In a radiator valve's neck, a rotary setting sleeve must be held down, sealed and free to turn. This part does that. Heights are from the neck's top face.
- Neck: 22 mm recess to −1 mm, lead-in from 20 mm, 19 mm seal bore to −3.3 mm, M18 × 1 from −3.8 to −10 mm. A 16.5 × 1.5 mm O-ring seals here.
- Sleeve: a 12.9 mm stem with two 10.5 × 1.5 mm O-rings, between −2 and −4 mm and between −6 and −8 mm. Its flange is 16.8 mm across and 1 mm thick, rests on a ledge at −11.5 mm and needs 0.1 mm of end play. The stem enters from below.
- Water at 10 bar pushes the whole insert up with 284 N.
- Above the face: 23 mm across, to keep the setting marks visible, and 4 mm high.
- 120 °C; 100,000 a year.

The sleeve turns in this piece, so it has to be centred better than a thread can do it. A 21.96 mm flange therefore drops into the 22 mm recess, with the thread only pulling it down.

I turn it from brass bar and mill the 19 mm hexagon, which stands 3 mm high above a 0.5 mm rim and ends at 3.5 mm. The 13 mm bore squeezes the sleeve's rings by 17%: the gap is 1.25 mm for a 1.5 mm cord. Its lower mouth flares by 0.5 mm a side so the rings enter uncut.

The outer O-ring's groove lies between flange and thread and doubles as the thread's relief. It is also squeezed 17%.

The lower end stops at −10.4 mm, which leaves the sleeve's flange its 0.1 mm of play. More than four full turns of M18 × 1 carry the 284 N.

CAD program (FreeCAD, mm):

```python
"""Insert housing."""

import math

import FreeCAD as App
import Part
from FreeCAD import Vector

INSERT = (18, 1, 17)
EDGE = 0.3  # small chamfers
HEAD_Z = 23.5
INSERT_SEAL_D = 19
LEDGE_Z = 12
INSERT_RING = (16.5, 1.5)
GROOVE = 2
GROOVE_WALL = 0.3
FLARE = 0.5
LEAD = 1.7
CAP_Z = 17.2
CAP_H = 21.8
SHOULDER_H = 14.3
CAP_ROOF = 3.5
CAP_SHOULDER = 2.5
CLOSING = 11.5  # the spindle's tip over the bearing face when the disc meets the seat, as an M30 x 1.5 head needs it
TAKE_UP = 1.5
PLAY = 0.1  # of the sleeve, on the diameter and endwise
HOUSING_D, HOUSING_FLANGE, HOUSING_AF, HOUSING_THREAD, HOUSING_BORE = 22, 0.5, 19, 9, 13
PILOT, PILOT_PLAY = 1, 0.04  # the housing's flange is let into the neck, which centres it on the chamber
SLEEVE_FLANGE = 1
TO_SEAT = CAP_Z + CAP_H - CAP_ROOF - HEAD_Z - CLOSING  # the cap stands this far short of shutting the valve
FLANGE_TOP = PLAY + SLEEVE_FLANGE
HOUSING_L = HEAD_Z - LEDGE_Z - FLANGE_TOP
HOUSING_H = CAP_Z + SHOULDER_H - CAP_SHOULDER - TO_SEAT - TAKE_UP - HEAD_Z
INSERT_GROOVE = -PILOT - GROOVE_WALL - GROOVE
HOUSING = [(INSERT_RING[0] / 2 - EDGE, -HOUSING_L), (INSERT_RING[0] / 2, EDGE - HOUSING_L), (INSERT_RING[0] / 2, -HOUSING_THREAD),
           (INSERT[0] / 2, 0.75 - HOUSING_THREAD), (INSERT[0] / 2, INSERT_GROOVE), (INSERT_RING[0] / 2, INSERT_GROOVE),
           (INSERT_RING[0] / 2, INSERT_GROOVE + GROOVE), (INSERT_SEAL_D / 2 - 0.1, INSERT_GROOVE + GROOVE),
           (INSERT_SEAL_D / 2 - 0.1, -PILOT), (HOUSING_D / 2 - 0.2, -PILOT), ((HOUSING_D - PILOT_PLAY) / 2, 0.2 - PILOT),
           ((HOUSING_D - PILOT_PLAY) / 2, HOUSING_H - 0.6), (HOUSING_D / 2 - 1, HOUSING_H)]
HOUSING_INSIDE = [(HOUSING_BORE / 2 + FLARE, -HOUSING_L), (HOUSING_BORE / 2, LEAD * FLARE - HOUSING_L), (HOUSING_BORE / 2, HOUSING_H)]

# the profile stands in the YZ plane, so that the seam falls on a flat of the hexagon
profile = [Vector(0, r, z) for r, z in HOUSING + HOUSING_INSIDE[::-1]]
housing = Part.Face(Part.makePolygon(profile + profile[:1])).revolve(Vector(0, 0, 0), Vector(0, 0, 1), 360)

# everything outside the hexagon, above the flange
corner_r = HOUSING_AF / math.cos(math.pi / 6) / 2
corners = [Vector(corner_r * math.cos(i * math.pi / 3), corner_r * math.sin(i * math.pi / 3), HOUSING_FLANGE) for i in range(6)]
hexagon = Part.Face(Part.makePolygon(corners + corners[:1])).extrude(Vector(0, 0, HOUSING_H))
around_hexagon = Part.makeCylinder(HOUSING_D, HOUSING_H, Vector(0, 0, HOUSING_FLANGE)).cut(hexagon)

result = housing.cut(around_hexagon).removeSplitter()
Part.show(result)
```
